- Closes a sensor module and holds a light barrier astride a slotted wheel.
- Datum: module's peg axis at deck level; x toward the wheel, z up.
- Wheel: centre x = 26.5, z = -5.5, plane y = 0; tyre radius 17.5, rim 4.2 mm wide, wobble 0.6 mm.
- Beam along y at x = 15.4, z = -1.95. Emitter and receivers face it 4.15 mm from the plane, on 0.8 mm boards with inner faces at y = -4.6 and +4.95.
- Cart's side at y = -6.75.
- Case: opening at x = 7, 21.6 x 29.8 mm inside, outside 24 x 33 mm; side windows for catches at x = 1, z = 17; two skirts, up to x = 8.65, that shut the fingers' open roots below the lid.
- Main board's face at x = 4.6, to be held down.
- USB Micro-B receptacle on it, in the front wall (y = -12) at z = 9.3: flared mouth 8 mm high, from x = 4.35 to 7.3, so it crosses the seam.
- Push key, 3.6 mm, at y = 6, z = 24: 5.2 mm flange, 1.7 mm from flange to face, 0.5 mm stroke. Light pipe, 2 mm, at y = 6, z = 18.5.
- Dust and daylight; opened for battery changes. 2,000 a year.

Lid and fingers are one ABS injection moulding, so emitter and receivers are located by a single piece. It is drawn along the fingers, and the core forms their rooms.

The fingers' walls are 0.9 mm. Their inner faces stand 3.05 mm from the wheel's plane, 0.95 mm off the rim, and the near finger clears the cart's side by 0.3 mm. Each inner wall has a window of only 1.4 x 2.4 mm, to keep out daylight and dust. One core pin from the side forms both; the emitter board's back covers the hole where it enters.

Two hooks, 1 mm thick, bend about 0.5 mm to pass the case wall: 1.5 x 1 x 0.5 / 6² = 2% strain, acceptable for rare openings. Four posts press on the board, and four lips locate the lid across the case.

The key sits in a dish 0.5 mm deep, equal to its stroke, so the finger lands on the lid when the key bottoms.

The model, in build123d:

```python
"""Lid."""

import math
from build123d import *

FINE_DRAFT = 0.5
SEAM_X = 7
LID_DEPTH = 2.5
MODULE_W = 24
MODULE_H = 33
MODULE_R = 2.3
FACE_R = 0.3
LID_X = SEAM_X + LID_DEPTH
FLANGE_T = 0.5
MODULE_MID = FLANGE_T + MODULE_H / 2
SHELL = 1.2
FLOOR = 2
PLAY = 0.1
LEAD_IN = 0.5
ROOM_Y, ROOM_Z = MODULE_W / 2 - SHELL, (MODULE_H - SHELL - FLOOR) / 2
ROOM_MID = FLANGE_T + FLOOR + ROOM_Z
HOOK_W, HOOK_T, HOOK_CATCH, HOOK_L, HOOK_BARB, HOOK_LAND = 4, 1, 6, 7.4, 0.55, 0.3
POST_Y, POST_W, POST_H = 8.5, 1.1, 1.3  # the board lies between four ribs of the case and the lid's four posts
LIP_W, LIP_DEPTH, LIP_H = 1.1, 1.8, 1.6  # stiff lips that locate the lid on the case's side walls
LIP_PLACES = [(-1, 12), (-1, -13.75), (1, 12), (1, -10)]  # (side, height over the module's middle)
BOARD_X = 3.8
BOARD_T = 0.8
BOARD_TOP = BOARD_X + BOARD_T
SWITCH_AT = (6, 7)
SWITCH_TRAVEL = 0.2
LAMP_AT = (6, 1.5)
PIPE_D = 2
KEY_D = 3.6
KEY_FLANGE_D = 5.2
KEY_GAP = 0.3
KEY_TRAVEL = KEY_GAP + SWITCH_TRAVEL
DISH_D, DISH_DEPTH = 6.6, KEY_TRAVEL  # the key lies flush with the lid, in a dish that takes the finger when it bottoms
KEY_SEAT_X = LID_X - DISH_DEPTH - SHELL
USB_MOUTH_H = 1.85
USB_SHEET = 0.3
USB_FLARE = 0.25
USB_H = USB_MOUTH_H + 2 * USB_SHEET
USB_AT = (-9.1, -7.7)
USB_NOTCH_W, USB_NOTCH_R = 8.4, 1.8
USB_Z = MODULE_MID + USB_AT[1]
NEAR_SIDE, FAR_SIDE = -1, 1  # the emitter's side and the receivers'
FINGER_TIPS, FINGER_Z, FINGER_H, FINGER_WALL, FINGER_R = {NEAR_SIDE: 17.8, FAR_SIDE: 18.2}, -1.95, 6.1, 0.9, 0.9
FINGER_BOTTOM, FINGER_TOP = FINGER_Z - FINGER_H / 2, FINGER_Z + FINGER_H / 2
FORK_X, UPRIGHT_X, UPRIGHT_TOP = 8.7, 12.6, 8.6  # the fingers' root, where the case's two skirts shut them, and the uprights over it
BEAM_X, WINDOW_W, WINDOW_H = 15.4, 1.4, 2.4  # the beam crosses the slot ring 11.6 from the axle
CHIPS = {NEAR_SIDE: (1, 0.5, 0.45), FAR_SIDE: (1.6, 0.8, 0.8)}  # standard chip packages: emitter 0402
LENS_Y, LENS_GAP, CARD_GAP = 4.15, 0.2, 0.15  # from the wheel's plane to the chips' faces; their room to the inner wall, and the boards' to the other walls
CARD_Y = {side: LENS_Y + CHIPS[side][2] for side in CHIPS}  # to each small board's inner face
FINGER_YS = {side: (LENS_Y - LENS_GAP - FINGER_WALL, CARD_Y[side] + BOARD_T + CARD_GAP + FINGER_WALL) for side in CHIPS}
ON_FLOOR = (Align.CENTER, Align.CENTER, Align.MIN)


def across_x(x, z=MODULE_MID):
    """A sketch plane square to the module's line of draw: its x is the module's y, its y is up."""
    return Plane.YZ.offset(x).shift_origin((x, 0, z))


def drafted(sketch, amount, angle, end_r=0):
    """The sketch extruded along its normal, with its sides leaning in by the angle and its far end rounded."""
    with BuildPart() as prisms:
        for face in sketch.faces():
            root = Plane(face.center(), z_dir=face.normal_at() * math.copysign(1, amount))
            with BuildPart() as prism:
                extrude(face, amount)
                draft([f for f in prism.faces() if abs(f.normal_at().dot(root.z_dir)) < 0.5], root, angle)
                if end_r:
                    fillet(prism.faces().sort_by(Axis(root.origin, root.z_dir))[-1].edges(), end_r)
    return prisms.part


def shell_form(depth, inset=0, floor=0):
    """Case or lid from the seam to depth, less floor below and inset elsewhere: a flat front, and every other edge rounded."""
    front = -MODULE_W / 2 + inset
    off_seam = lambda edge: abs(edge.center().X - SEAM_X)
    with BuildPart() as form:
        with BuildSketch(across_x(SEAM_X), mode=Mode.PRIVATE) as rim:
            with Locations((-SHELL / 2, (floor - inset) / 2)):
                Rectangle(MODULE_W - 2 * inset + SHELL, MODULE_H - inset - floor)
        add(drafted(rim.sketch, depth - math.copysign(inset, depth), FINE_DRAFT))
        fillet([e for e in form.edges() if off_seam(e) > PLAY and e.center().Y > front], MODULE_R - inset)
        lean = math.copysign(math.tan(math.radians(FINE_DRAFT)), depth) if inset else 0
        split(bisect_by=Plane((SEAM_X, front, 0), z_dir=(-lean, 1, 0)))
        fillet([e for e in form.faces().sort_by(Axis.Y)[0].edges() if off_seam(e) > PLAY / 2], FACE_R)
    return form.part


def finger_plan(side, x, bottom, top, inset=0):
    """A rectangle across one finger, at x; inset takes a wall off each side."""
    inner, outer = FINGER_YS[side]
    with BuildSketch(across_x(x, (bottom + top) / 2)) as plan:
        with Locations((side * (inner + outer) / 2, 0)):
            Rectangle(outer - inner - 2 * inset, top - bottom - 2 * inset)
    return plan.sketch


def finger_form(side, inset=0):
    """One finger with its upright, or with an inset the room in it."""
    with BuildPart() as form:
        for top, end in ((FINGER_TOP, FINGER_TIPS[side]), (UPRIGHT_TOP, UPRIGHT_X)):
            add(drafted(finger_plan(side, FORK_X, FINGER_BOTTOM, top, inset), end - inset - FORK_X, FINE_DRAFT))
        if not inset:
            fillet(form.edges().filter_by(Axis.Y).group_by(Axis.X)[-1], FINGER_R)
    return form.part


def usb_notch():
    """The opening for the Micro-B receptacle, across the seam."""
    low, high = BOARD_TOP - USB_FLARE - 2 * PLAY, BOARD_TOP + USB_H + USB_FLARE + 2 * PLAY
    with BuildPart() as notch:
        with BuildSketch(Plane.XZ.offset(MODULE_W / 2)) as opening:
            with Locations((low, USB_Z)):
                Rectangle(high - low, USB_NOTCH_W, align=(Align.MIN, Align.CENTER))
            fillet(opening.vertices().group_by(Axis.X)[0], USB_NOTCH_R)
        extrude(amount=SHELL + 2 * PLAY, both=True)
    return notch.part


def fork_rooms():
    """The L-shaped rooms of the two small boards, and the gaps in the lid's lower wall that they pass"""
    with BuildPart() as rooms:
        for side in (NEAR_SIDE, FAR_SIDE):
            add(finger_form(side, FINGER_WALL))
            add(drafted(finger_plan(side, FORK_X, FINGER_BOTTOM, FLANGE_T + FLOOR, FINGER_WALL - FACE_R), LEAD_IN, 45))  # leads the board's foot in
            add(drafted(finger_plan(side, FORK_X, FINGER_BOTTOM, UPRIGHT_TOP, FINGER_WALL), SEAM_X - FORK_X, -FINE_DRAFT))
            add(drafted(finger_plan(side, FORK_X, FINGER_BOTTOM, FLANGE_T + FLOOR, -PLAY), SEAM_X - FORK_X, -FINE_DRAFT))
    return rooms.part


def beam_way():
    """One core pin, in from the near side, forms the window in each finger's inner wall. The emitter board's plain back covers the hole that it enters by"""
    with BuildPart() as way:
        with BuildSketch(Plane.XZ.offset(-LENS_Y)):
            with Locations((BEAM_X, FINGER_Z)):
                SlotOverall(WINDOW_H, WINDOW_W, rotation=90)
        extrude(amount=LENS_Y + MODULE_W / 2)
    return way.part


outside, inside, notch = shell_form(LID_DEPTH), shell_form(LID_DEPTH, SHELL, FLOOR), usb_notch()
fingers, hollows = [finger_form(side) for side in (NEAR_SIDE, FAR_SIDE)], [fork_rooms(), beam_way()]
floor, hook_y = LID_X - SHELL, ROOM_Y - PLAY
with BuildPart() as lid:
    add(outside)
    add(inside, mode=Mode.SUBTRACT)
    add(fingers)
    with BuildSketch(across_x(SEAM_X)):  # feet of posts, lips and hooks
        with Locations((0, ROOM_MID - MODULE_MID)), GridLocations(2 * POST_Y, 2 * ROOM_Z - POST_H + PLAY, 2, 2):
            Rectangle(POST_W + 2 * PLAY, POST_H + 3 * PLAY)
        with Locations([(side * (ROOM_Y - (LIP_DEPTH - PLAY) / 2), height) for side, height in LIP_PLACES]):
            Rectangle(LIP_DEPTH + 3 * PLAY, LIP_W)
        with GridLocations(2 * ROOM_Y - HOOK_T + PLAY, 0, 2, 1):
            Rectangle(HOOK_T + 3 * PLAY, HOOK_W)
    extrude(amount=floor - SEAM_X + PLAY)
    with BuildSketch(across_x(SEAM_X, ROOM_MID), mode=Mode.PRIVATE) as posts:  # posts that locate the lid in height and hold the board down
        with GridLocations(2 * POST_Y, 2 * (ROOM_Z - PLAY) - POST_H, 2, 2):
            Rectangle(POST_W, POST_H)
    add(drafted(posts.sketch, BOARD_TOP - SEAM_X, FINE_DRAFT, FACE_R))
    with BuildSketch(across_x(SEAM_X), mode=Mode.PRIVATE) as lips:  # lips that locate it across
        with Locations([(side * (ROOM_Y - PLAY - LIP_DEPTH / 2), height) for side, height in LIP_PLACES]):
            Rectangle(LIP_DEPTH, LIP_W)
    add(drafted(lips.sketch, -LIP_H, FINE_DRAFT, FACE_R))
    with BuildSketch(Plane.XY.offset(MODULE_MID)):  # snap hooks
        hook = [(0, -HOOK_T), (HOOK_L, PLAY / 2 - HOOK_T), (HOOK_L, -PLAY), (HOOK_CATCH + HOOK_LAND, HOOK_BARB), (HOOK_CATCH, HOOK_BARB), (HOOK_CATCH, -PLAY / 2), (0, 0)]
        Polygon([(SEAM_X - along, hook_y + out) for along, out in reversed(hook)], align=None)
        mirror(about=Plane.XZ)
    extrude(amount=HOOK_W / 2, both=True)
    with Locations(across_x(KEY_SEAT_X)), Locations(SWITCH_AT):  # the key's dish and the seat behind it
        Cone(KEY_FLANGE_D / 2 + PLAY, DISH_D / 2, DISH_DEPTH, align=ON_FLOOR)
        with Locations((0, 0, SHELL)):
            Cone(DISH_D / 2 - 2 * DISH_DEPTH, DISH_D / 2, DISH_DEPTH, align=ON_FLOOR, mode=Mode.SUBTRACT)
    with BuildSketch(across_x(LID_X)):  # ways for key and light pipe
        with Locations(SWITCH_AT):
            Circle(KEY_D / 2 + PLAY * 3 / 2)
        with Locations(LAMP_AT):
            Circle(PIPE_D / 2 + PLAY)
    extrude(amount=KEY_SEAT_X - LID_X, mode=Mode.SUBTRACT)
    add([notch, *hollows], mode=Mode.SUBTRACT)

result = lid.part
```
